Front half of a handheld yarn hardness tester's housing. Heights count from the ball's tip, widths from the stem's axis, depths forward from the joint.
- Rear shell: 1.5 mm tongue; 2.2 mm tapping screws at (±12.5, 76) and (±20, 156.5).
- Collar: 25 mm cup, heights 48 to 54.
- On the axis: 14 mm stem below height 69, 8.5 mm knob shank at the top.
- Jack nose: 4 mm, right side, height 139.5, depth 1.5.
- Main board: front at depth 5.2, screws at (±11.5, 156.5).
- Display glass 50 x 20 mm, centred at 143.5, front at depth 9.7; window 47.5 x 17.5 x 1 mm before it.
- Keypad, 1.4 mm thick: bottom arc of radius 23.5 centred at 115.7, corners (±24.4, 130.9), top middle 128.5; flat cable behind.
- Thumb grip near the neck; lint outside.
- Housing at most 80 mm wide and 50 mm deep. 3,000 a year.

At 3,000 a year a mould is justified, and ABS suits a hand-held shell. It is 65 mm wide and 13 mm deep, with 2 mm walls and 1.5° of draft. The openings for stem, knob and jack all run out to the joint, so the mould needs no side cores for them.

The keypad lies flush in a 1.4 mm recess. The floor bulges inward there to stay 1.6 mm thick, with an 11 x 17 mm hole for the cable. The thumb dish is 1.5 mm deep and keeps its wall the same way.

Ribs about 1 mm thick frame the display glass. The bezel slopes in to a 43 x 12 mm opening, where only 0.6 mm of plastic is left; the window behind backs this weak edge.

Bosses with 1.85 mm pilots take the screws. At the neck, a 24.8 mm half-round spigot enters the collar, and a rib centres the stem with 0.15 mm a side.

CAD program (FreeCAD, mm):

```python
"""Front shell. Z is the height and X the width; Y runs backward from the joint, so a depth of 13 is y = -13."""

import math
import FreeCAD as App
import Part
from FreeCAD import Vector

STROKE = 2.5
FACE_Z = STROKE
RING_D = 45
PLATE_H = 7.3
BODY_H = 20.7
BODY_TRAVEL = 2.5
BODY_Z = FACE_Z + PLATE_H + BODY_TRAVEL
STEM_Z = BODY_Z + BODY_H
SHANK_D = 14
SHOULDER_H = 36
COLLAR_Z = 39
COLLAR_H = 15
CUP_D = 25
CUP_H = 6
CUP_GAP = 0.5
FRAME_Z = STEM_Z + SHOULDER_H
FRAME_FRONT = -4
KNOB_SHANK_D = 8.5
SIDE = [(46, 13, 12.2), (53, 13.1, 12.2), (60, 13.9, 12), (66, 15.6, 11.2), (72, 18.6, 10.3), (79, 23.3, 9.4),
        (86, 27.3, 8.5), (93, 29.9, 7.7), (102, 31.5, 7), (114, 32.4, 6.5), (127, 32.5, 6), (143, 31.7, 5.3)]
TOP_Z, CROWN_R, CORNER_X, CORNER_R, CORNER_ANGLE, TOP_EDGE = 164.5, 150, 23.8, 6.5, 8, 4.8
HALF_DEPTH, DRAFT = 13, 1.5
WALL, RIB, LIP_H, LIP_PLAY, PLAY = 2, 1.2, 1.5, 0.1, 0.15
NECK_Z = COLLAR_Z + COLLAR_H
VIEW_Z, VIEW_W, VIEW_H = 143.2, 43, 12
BEZEL_W, BEZEL_TOP, BEZEL_CORNER, BEZEL_BOTTOM, BEZEL_DEPTH = 47.5, 153, 133, 130.2, 1.4
PAD_BOTTOM, PAD_R, PAD_SWEEP, PAD_CORNER, PAD_TOP, PAD_CORNER_R = 92.2, 23.5, 69, (24.4, 130.9), 128.5, 1.8
DISH_Z, DISH_DEPTH, DISH_ACROSS, DISH_R = 73.5, 1.5, 38, 28  # thumb dish: a cap of an ellipsoid
PORT_Z = 139.5
PORT_Y = -1.5
PORT_X = 31.9
NOSE_D = 4
BOSS_D = 4.6
PILOT_D = 1.85
NECK_SCREWS, TOP_SCREWS = [(-12.5, 76), (12.5, 76)], [(-20, 156.5), (20, 156.5)]
CASE_SCREWS = NECK_SCREWS + TOP_SCREWS
BOARD_SCREWS = [(-11.5, 156.5), (11.5, 156.5)]
PAD_DEPTH = 1.4
TAIL_X, TAIL_Z, TAIL_HOLE = 14, 114, (11, 17)  # where the keypad's flat cable leaves
LCD_Z = 143.5
LCD_W = 50
LCD_H = 20
LCD_Y = -9.7
WINDOW_W = 47.5
WINDOW_H = 17.5
BOARD_T = 1.2
BOARD_Y = FRAME_FRONT - BOARD_T
DOOR_W = 44


def across(point):
    """The point's mirror image on the other side of the middle."""
    return Vector(-point.x, point.y, point.z)


def outline(bottom, right, top):
    """A closed outline from its bottom, the edges up its right side, and its top; the left mirrors the right."""
    left = [edge.mirror(Vector(), Vector(1, 0, 0)) for edge in reversed(right)]
    return Part.Wire([bottom] + right + [top] + left)


def spline(points, ends, parameters):
    """A cubic spline that passes the points at the parameters, with the first derivatives given for its ends."""
    first = points[0] + ends[0] * ((parameters[1] - parameters[0]) / 3)
    last = points[-1] - ends[1] * ((parameters[-1] - parameters[-2]) / 3)
    poles = [points[0], first] + points[1:-1] + [last, points[-1]]
    curve = Part.BSplineCurve()
    curve.buildFromPolesMultsKnots(poles, [4] + [1] * (len(points) - 2) + [4], parameters, False, 3)
    for _ in range(60):  # move each inner pole by what the curve still misses its point
        for i in range(1, len(points) - 1):
            curve.setPole(i + 2, curve.getPole(i + 2) + points[i] - curve.value(parameters[i]))
    return curve


def rectangle(centre, width, height, r=0):
    """The outline of a rectangle seen from the front, with its corners rounded if it has a radius."""
    x, z = width / 2 - r, height / 2 - r
    corners = [centre + Vector(x, 0, z), centre + Vector(-x, 0, z), centre + Vector(-x, 0, -z), centre + Vector(x, 0, -z)]
    if not r:
        return Part.makePolygon(corners + corners[:1])
    arcs = []
    for i, corner in enumerate(corners):
        angles = [math.radians(90 * i + a) for a in (0, 45, 90)]
        arcs.append([corner + Vector(r * math.cos(a), 0, r * math.sin(a)) for a in angles])
    edges = []
    for arc, following in zip(arcs, arcs[1:] + arcs[:1]):
        edges += [Part.Arc(*arc).toShape(), Part.makeLine(arc[2], following[0])]
    return Part.Wire(edges)


def block(y, length, taper, z, width, height, r=0):
    """A block from depth y toward the seam, its sides leaning in by taper."""
    lean = length * math.tan(math.radians(taper))
    start = rectangle(Vector(0, y, z), width, height, r)
    end = rectangle(Vector(0, y + length, z), width - 2 * lean, height - 2 * lean, r - lean if r else 0)
    return Part.makeLoft([start, end], True, True)


def pin(place, r, y, end):
    """A round pin from depth y to depth end, with a draft of 0.6 degrees."""
    length = abs(end - y)
    return Part.makeCone(r, r - length * math.tan(math.radians(0.6)), length,
                         Vector(place[0], y, place[1]), Vector(0, end - y, 0))


def turned(*corners):
    """A round piece from the corners of its half section: diameter and height."""
    points = [Vector(d / 2, 0, z) for d, z in corners]
    return Part.Face(Part.makePolygon(points + points[:1])).revolve(Vector(), Vector(0, 0, 1), 360)


def housing_section(depth, wall):
    """The housing's outline at a depth from the seam, taken wall inside its skin."""
    def inset(edge):
        r, full = edge - wall, HALF_DEPTH - wall
        return wall + depth * math.tan(math.radians(DRAFT)) + r - r * math.sqrt(1 - (max(depth, 0) / full) ** (2 * full / r))

    crown = Vector(0, -depth, TOP_Z - CROWN_R)
    corner = crown + Vector(CORNER_X, 0, math.sqrt((CROWN_R - CORNER_R) ** 2 - CORNER_X ** 2))
    angle = math.radians(CORNER_ANGLE)
    out, radius = Vector(math.cos(angle), 0, math.sin(angle)), CORNER_R - inset(TOP_EDGE)
    ends, heights = [Vector(0, 0, 1), Vector(-out.z, 0, out.x)], [z for z, _, _ in SIDE] + [corner.z]
    rim = spline([Vector(x, -depth, z) for z, x, _ in SIDE] + [corner + out * CORNER_R], ends, heights)
    points = []
    for z, x, edge in SIDE:
        tangent = rim.getD1(z)[1].normalize()
        points.append(Vector(x, -depth, z) + Vector(-tangent.z, 0, tangent.x) * inset(edge))
    points.append(corner + out * radius)
    up = (corner - crown).normalize()
    shoulder = corner + up * radius
    right = [spline(points, ends, heights).toShape(),
             Part.Arc(points[-1], corner + (out + up).normalize() * radius, shoulder).toShape()]
    top = Part.Arc(shoulder, Vector(0, -depth, TOP_Z - inset(TOP_EDGE)), across(shoulder)).toShape()
    return outline(Part.makeLine(across(points[0]), points[0]), right, top)


def hull(wall=0):
    """The front half of the housing as a solid; it starts a little beyond the seam."""
    depths = [(HALF_DEPTH - wall) * math.sin(math.radians(a)) for a in (-12, 4, 20, 35, 48, 60, 71, 81, 90)]
    return Part.makeLoft([housing_section(d, wall) for d in depths], True, False, False, 8)


def pad(depth, grow=0):
    """The keypad's shape, reaching depth to both sides of the front face."""
    x, z = (size + grow for size in PAD_CORNER)
    y, r, sweep = -HALF_DEPTH - depth, PAD_R + grow, math.radians(PAD_SWEEP)
    start = Vector(r * math.sin(sweep), y, PAD_BOTTOM + PAD_R - r * math.cos(sweep))
    corner = Vector(x, y, z)
    bowl = Part.Arc(across(start), Vector(0, y, PAD_BOTTOM - grow), start).toShape()
    # the side is an arc that leaves the bowl tangentially
    chord = corner - start
    toward = Vector(math.cos(sweep), 0, math.sin(sweep)) + chord * (1 / chord.Length)
    side = Part.Arc(start, start + toward * (chord.Length / toward.dot(toward)), corner).toShape()
    top = Part.Arc(corner, Vector(0, y, PAD_TOP + grow), across(corner)).toShape()
    solid = Part.Face(outline(bowl, [side], top)).extrude(Vector(0, 2 * depth, 0))
    return solid.makeFillet(PAD_CORNER_R + grow, [e for e in solid.Edges if e.CenterOfMass.z > z - 0.01])


def dish(grow=0):
    centre = Vector(0, DISH_DEPTH - HALF_DEPTH - DISH_R, DISH_Z)
    end = Vector(DISH_ACROSS + grow, 0, 0)
    half = Part.Ellipse(centre, DISH_ACROSS + grow, DISH_R + grow).toShape(math.pi, 2 * math.pi)
    section = Part.Face(Part.Wire([half, Part.makeLine(centre + end, centre - end)]))
    return section.revolve(centre, Vector(1, 0, 0), 360)


def bezel(y, width, top, corner, bottom, r):
    """The outline of the bezel at depth y, all its corners rounded by r."""
    x, drop = width / 2, corner - bottom
    sweep_r = (x ** 2 + drop ** 2) / (2 * drop)
    centre = Vector(0, y, bottom + sweep_r)
    low = Vector(x - r, y, centre.z - math.sqrt((sweep_r - r) ** 2 - (x - r) ** 2))
    high = Vector(x - r, y, top - r)
    out, up = Vector(1, 0, 0), Vector(0, 0, 1)
    down = (low - centre).normalize()
    foot, head = low + down * r, high + up * r
    right = [Part.Arc(foot, low + (down + out).normalize() * r, low + out * r).toShape(),
             Part.makeLine(low + out * r, high + out * r),
             Part.Arc(high + out * r, high + (out + up).normalize() * r, head).toShape()]
    return outline(Part.Arc(across(foot), Vector(0, y, bottom), foot).toShape(), right, Part.makeLine(head, across(head)))


def notches():
    """Openings for the knob, the data socket and the stem, each open toward the other shell."""
    reach = WALL + 1
    knob = Part.makeCylinder(KNOB_SHANK_D / 2 + PLAY, 2 * reach, Vector(0, 0, TOP_Z - reach))
    stem = Part.makeCylinder(SHANK_D / 2 + PLAY, 2 * reach, Vector(0, 0, FRAME_Z - reach))
    x, r = PORT_X - reach, NOSE_D / 2 + PLAY
    low, high = Vector(x, PORT_Y, PORT_Z - r), Vector(x, PORT_Y, PORT_Z + r)
    round_end = Part.Arc(high, Vector(x, PORT_Y - r, PORT_Z), low).toShape()
    sides = Part.makePolygon([low, Vector(x, WALL, low.z), Vector(x, WALL, high.z), high])
    socket = Part.Face(Part.Wire([round_end] + sides.Edges)).extrude(Vector(2 * reach, 0, 0))
    return [knob, stem, socket]


def shell_half(fittings):
    """A shell with its lip, its spigot for the collar, the rib round the stem, and its own fittings inside."""
    room = hull(WALL)
    for fitting in fittings:
        room = room.cut(fitting)
    # this rib centres the stem
    room = room.cut(block(-HALF_DEPTH, HALF_DEPTH, 0.6, FRAME_Z - RIB / 2 - PLAY, DOOR_W, RIB + 0.1))

    shell = hull().cut(Part.makeBox(100, HALF_DEPTH, 2 * TOP_Z, Vector(-50, 0, 0)))
    # rebate for the tongue of the rear shell
    rebate = Part.Face(housing_section(0, WALL / 2 - LIP_PLAY)).extrude(Vector(0, -LIP_H, 0))
    rebate = rebate.cut(Part.makeBox(DOOR_W, 2 * HALF_DEPTH, NECK_Z, Vector(-DOOR_W / 2, -HALF_DEPTH, WALL - PLAY)))
    shell = shell.cut(rebate).cut(room)
    spigot, end = CUP_D - 2 * LIP_PLAY, NECK_Z - CUP_H + CUP_GAP
    shell = shell.cut(turned((0, 0), (RING_D, 0), (RING_D, NECK_Z + 1), (spigot, NECK_Z + PLAY), (spigot, end), (0, end)))
    for notch in notches():
        shell = shell.cut(notch)
    return shell


sill = VIEW_Z - VIEW_H / 2
fittings = [dish(WALL), pad(PAD_DEPTH + 0.8 * WALL, RIB)]
# frame round the display
fittings.append(block(-HALF_DEPTH, HALF_DEPTH + BOARD_Y - 2 * PLAY, 1, LCD_Z,
                      LCD_W + 2 * (RIB + PLAY), LCD_H + 2 * (RIB + PLAY), RIB))
for places, top in ((CASE_SCREWS, -LIP_H), (BOARD_SCREWS, BOARD_Y)):
    fittings += [pin(place, BOSS_D / 2 + 0.1, -HALF_DEPTH, top) for place in places]

shell = shell_half(fittings)
cuts = [dish(), pad(PAD_DEPTH, PLAY)]
# the bezel slopes down to the display; its lower edge follows the keypad
cuts.append(Part.makeLoft([
    bezel(-HALF_DEPTH - 0.1, BEZEL_W, BEZEL_TOP, BEZEL_CORNER, BEZEL_BOTTOM, 2),
    bezel(BEZEL_DEPTH - HALF_DEPTH, VIEW_W + 2 * PLAY, sill + VIEW_H + PLAY, sill - PLAY, sill - 2 * PLAY, 0.8),
], True, True))
for opening in (rectangle(Vector(0, -HALF_DEPTH, VIEW_Z), VIEW_W, VIEW_H, 0.8),
                rectangle(Vector(TAIL_X, -HALF_DEPTH, TAIL_Z), *TAIL_HOLE, 1.5)):
    cuts.append(Part.Face(opening).extrude(Vector(0, 2 * WALL, 0)))
# seats of the window and the glass
for y, width, height in ((WALL - HALF_DEPTH, WINDOW_W, WINDOW_H), (LCD_Y, LCD_W, LCD_H)):
    cuts.append(block(y, BOARD_Y - y, -0.6, LCD_Z, width + 3 * PLAY, height + 3 * PLAY))
# pilot holes; at the neck they end sooner, as the face falls away
for places, skin in ((NECK_SCREWS, 1.2 * WALL), (TOP_SCREWS + BOARD_SCREWS, 0.9 * WALL)):
    cuts += [pin(place, PILOT_D / 2, 0, skin - HALF_DEPTH) for place in places]
for cut in cuts:
    shell = shell.cut(cut)

result = shell.removeSplitter()
Part.show(result)
```
